- Anchors a gearbox's torque arm to the side of a rail car's wheel housing.
- Datum: the outer face of the housing wall, 8 mm of mild steel with a 13.5 mm hole at the pin's place.
- The arm ends in a rubber bush. Its inner steel sleeve has a 20 mm bore, a 30 mm outside and a length of 44 mm, and lies from 49 to 93 mm out from the wall.
- The sleeve must be clamped endwise so that only the rubber moves.
- Load: 1.44 kN across the pin in either direction at the sleeve's middle, at every hard stop.
- The bush must come off for service.
- 40 a year.

The load acts 71 mm from the wall and makes 102 N m there. A plain 20 mm pin would see 130 MPa at its weld, reversing with the direction of travel. A 40 mm body brings that down to 16 MPa, and its end gives the sleeve a shoulder at 49 mm.

Beyond the shoulder a 19.95 mm journal carries the sleeve, with about 40 MPa at its root. It is 43 mm long, 1 mm shorter than the sleeve, so an M12 bolt in the end clamps the sleeve and not the pin.

A 13.2 mm spigot, 6 mm long, centres the pin in the wall's hole for welding without coming through. It is turned from S355 bar, which welds well, in two chuckings, then tapped. The journal is masked when the frame is coated.

CAD program (OpenSCAD, mm):

```openscad
// Arm pin.

$fn = 96;

GAUGE = 800;
FIT = 0.05;  // a sliding fit, off the shaft
CHEEK_GAP = 100;
CHEEK_T = 8;
CHEEK_FACE = CHEEK_GAP / 2 + CHEEK_T;
EDGE = 0.8;  // lead-in chamfers
TRAVEL_UNIT_FACE = 66;
TRAVEL_UNIT_X = 600;
ARM_T = 10;
BUSH_L = 44;
BUSH_BORE = 20;
ARM_X = TRAVEL_UNIT_X - TRAVEL_UNIT_FACE - ARM_T / 2;
ARM_PIN_D = 40;
ARM_PIN_SPIGOT = [13.2, 6];  // diameter, depth
ARM_PIN_SHORT = 1;
ARM_PIN_THREAD = 28;
ARM_PIN_L = ARM_X - BUSH_L / 2 - GAUGE / 2 - CHEEK_FACE;
ARM_PIN_END = ARM_PIN_L + BUSH_L - ARM_PIN_SHORT;
M12 = [12, 1.75, 10.2];  // diameter, pitch, tap drill
eps = 0.01;

// What drill and tap take out below z = 0; the drill goes three pitches deeper.
module blind_thread(thread, depth) {
    r = thread[0] / 2;
    core = thread[2] / 2;
    deep = depth + 3 * thread[1];
    rotate_extrude()
        polygon([[0, eps], [r, eps], [r, -depth], [core, -depth],
                 [core, -deep], [0, -deep - 0.6 * core]]);
}

// Radius and height, from the housing wall's outer face: spigot, body, and a journal a little shorter than the bush's sleeve.
module arm_pin_profile() {
    spigot = ARM_PIN_SPIGOT[0] / 2;
    deep = ARM_PIN_SPIGOT[1];
    r = ARM_PIN_D / 2;
    journal = (BUSH_BORE - FIT) / 2;
    polygon([
        [0, -deep], [spigot - EDGE, -deep], [spigot, EDGE - deep], [spigot, 0],
        [r, 0], [r, ARM_PIN_L - EDGE], [r - EDGE, ARM_PIN_L],
        [journal, ARM_PIN_L], [journal, ARM_PIN_END - EDGE],
        [journal - EDGE, ARM_PIN_END], [0, ARM_PIN_END]
    ]);
}

// Welded to the housing wall; it takes the torque arm's push.
module arm_pin() {
    difference() {
        rotate_extrude() arm_pin_profile();
        translate([0, 0, ARM_PIN_END]) blind_thread(M12, ARM_PIN_THREAD);
    }
}

arm_pin();
```
